When a robot's wrist is unbolted, a drive shaft has to part and later find its mate again blind. Design the sleeve that joins the two halves.

Zero is the rear bearing of the wrist, counting toward the elbow:
- The wrist's shaft ends at 28 mm, with a male spline from 8 to 28 mm. The sleeve stays on this one for good.
- The long shaft, 30 mm across, starts at 74 mm, with its spline from there to 94 mm. It slides by some tenths of a millimetre as the forearm warms.
- Both splines are involute, module 0.6, 48 teeth, with a 20° pressure angle. Their teeth are 0.02 mm thinner than the gaps they run in.
- Between them another joint turns on the same axis, 22 mm across, from 30 to 72 mm, with a 24 mm washer at 28 to 30 mm.
- Round it all is a 40 mm bore that turns at a different speed. A tube end stands at 96 mm.

It carries 10 N m, 26 N m at peak, at 3,200 rpm, greased. Volume: 400 a year.

The sleeve has to bridge the inner joint, so it is 92 mm long. It covers the wrist's shaft, spans the gap and takes 18 mm of the long shaft, yet stops 4 mm short of the tube end. It is pushed up to the bearing and bonded to the wrist's shaft with retaining compound. Loose, it could creep over those 4 mm and rub on the tube, or stay behind when the wrist comes off.

An outside of 38 mm clears the surrounding bore by 1 mm. That leaves a wall of 3.9 mm over the spline. The bore is drilled to 27.5 mm, which passes the 22 mm joint with 2.75 mm to spare all round, and its washer with 1.75 mm.

One spline runs the full length, so a single broach cuts both ends in one pull, and they line up tooth for tooth. The open end has a 45° mouth, 32 mm wide, that catches the 30 mm shaft when it arrives up to 1 mm off centre. Nearly 16 mm of full spline remains engaged behind the mouth.

Torque is no problem for this many teeth. Rubbing is, as the long shaft slides with heat, so the 42CrMo4 is hardened and tempered to 30 HRC before broaching. A quench afterwards would warp so thin a sleeve by more than the splines' 0.02 mm of play. At peak the greased flanks carry 26,000 / 14.4 = 1,800 N on 48 × 15.8 × 1.2 = 910 mm², or 2 MPa, which steel of 30 HRC stands well.

CAD program (build123d, mm):

```python
"""J5 coupling: the sleeve between the wrist's shaft and the long shaft.

z = 0 is the open mouth, 92 mm from the wrist's rear bearing, and z runs toward that bearing.
"""

import math
from collections import namedtuple
from build123d import *

X, Y, Z = Vector(1, 0, 0), Vector(0, 1, 0), Vector(0, 0, 1)
TIGHT = 0.01
Key = namedtuple("Key", "shaft width height sunk length")  # DIN 6885
KEY_45 = Key(45, 14, 6, 4, 28)
KEY_30 = Key(30, 8, 5, 3, 16)
KEY_15 = Key(15, 5, 5, 3, 12)
Gear = namedtuple("Gear", "module teeth width")
SPLINE = {"J4": Gear(1.25, 34, 28), "J5": Gear(0.6, 48, 20), "J6": Gear(0.6, 23, 16)}  # involute and flank-centred; each long shaft slides in one as the forearm warms
Train = namedtuple("Train", "key bore start end where wheel hub keys seats ring", defaults=(None,))
SnapRing = namedtuple("SnapRing", "at bore outside thick")
TRAIN = {
    "J4": Train(KEY_45, 33, 220, 898, 225, 200, (66, 92), (21,), ((72, 102, TIGHT),), SnapRing(88, 43.8, 48.4, 1.5)),
    "J5": Train(KEY_30, 18, 182, 920, 135, 165, (48, 40), (9.5,), ((23, 37, TIGHT), (37, 47, 1))),
    "J6": Train(KEY_15, 0, 108, 938, 45, 132, (32, 37), (48,), ((61, 73, TIGHT), (73, 83, 1), (690, 708, -TIGHT))),
}
COUPLING_DRILL = {"J5": 27.5, "J6": 12.5}  # for the broach's pilot
COUPLING = {"J5": (38, 92), "J6": (22, 42)}


def toward(axis, angle):
    """A unit vector square to axis: from x toward y about Z, from x toward z about Y, from y toward z about X."""
    u, v = (Y, Z) if axis.X else (X, Z) if axis.Y else (X, Y)
    return u * math.cos(math.radians(angle)) + v * math.sin(math.radians(angle))


def sketch(plane, corners):
    """A polygon on a plane, with its corners rounded."""
    with BuildSketch(plane) as outline:
        with BuildLine():
            Polyline([c[:2] for c in corners], close=True)
        make_face()
        for u, v, radius in (c for c in corners if len(c) > 2):
            fillet(outline.vertices().sort_by_distance((u, v, 0))[0], radius)
    return outline.sketch


def across(axis, height):
    """The sketch plane square to an axis: (x, y) for Z, (x, z) for Y, (y, z) for X."""
    return Plane(axis * height, x_dir=toward(axis, 0), z_dir=-Y if axis.Y else axis)


def pad(corners, axis, start, end, mode=Mode.ADD):
    """Extrudes an outline along an axis."""
    return extrude(sketch(across(axis, start), corners), amount=end - start, dir=axis, mode=mode)


def turn(corners, axis=Z, origin=(0, 0, 0), mode=Mode.ADD):
    """Revolves an outline of (radius, height) about an axis."""
    side = toward(axis, 250)
    return revolve(sketch(Plane(origin, x_dir=side, z_dir=side.cross(axis)), corners), Axis(origin, axis), mode=mode)


def half_tooth(module, teeth, radius, backlash):
    """Half the angle, in radians, that a 20 degree involute tooth spans at a radius."""
    pitch_r, pressure = module * teeth / 2, math.radians(20)
    roll = math.acos(min(pitch_r * math.cos(pressure) / radius, 1))
    return (math.pi * module / 2 - backlash) / (2 * pitch_r) + math.tan(pressure) - pressure - math.tan(roll) + roll


def spline_hole(j):
    """The corners of the broached spline; the shaft's tooth stands on +x."""
    m, z, _ = SPLINE[j]
    radii = [m * (z / 2 + k) for k in ((-1, -0.5, 0, 0.4, 0.8, 1.2) if z < 20 else (-1, 0, 1.2))]
    return [tuple(toward(Z, 360 * k / z + side * math.degrees(half_tooth(m, z, r, 0))) * r)[:2] for k in range(z) for side in (-1, 1) for r in radii[::-side]]


def coupling_outline(j):
    """Its wide mouth finds the long shaft when the wrist is put on."""
    (outside, length), r, mouth = COUPLING[j], COUPLING_DRILL[j] / 2, TRAIN[j].key.shaft / 2 + 1
    return [(mouth, 0), (outside / 2 - 1, 0), (outside / 2, 1), (outside / 2, length), (r, length), (r, mouth - r)]


j = "J5"

with BuildPart() as part:
    turn(coupling_outline(j))
    pad(spline_hole(j), Z, 0, COUPLING[j][1], Mode.SUBTRACT)

result = part.part
```
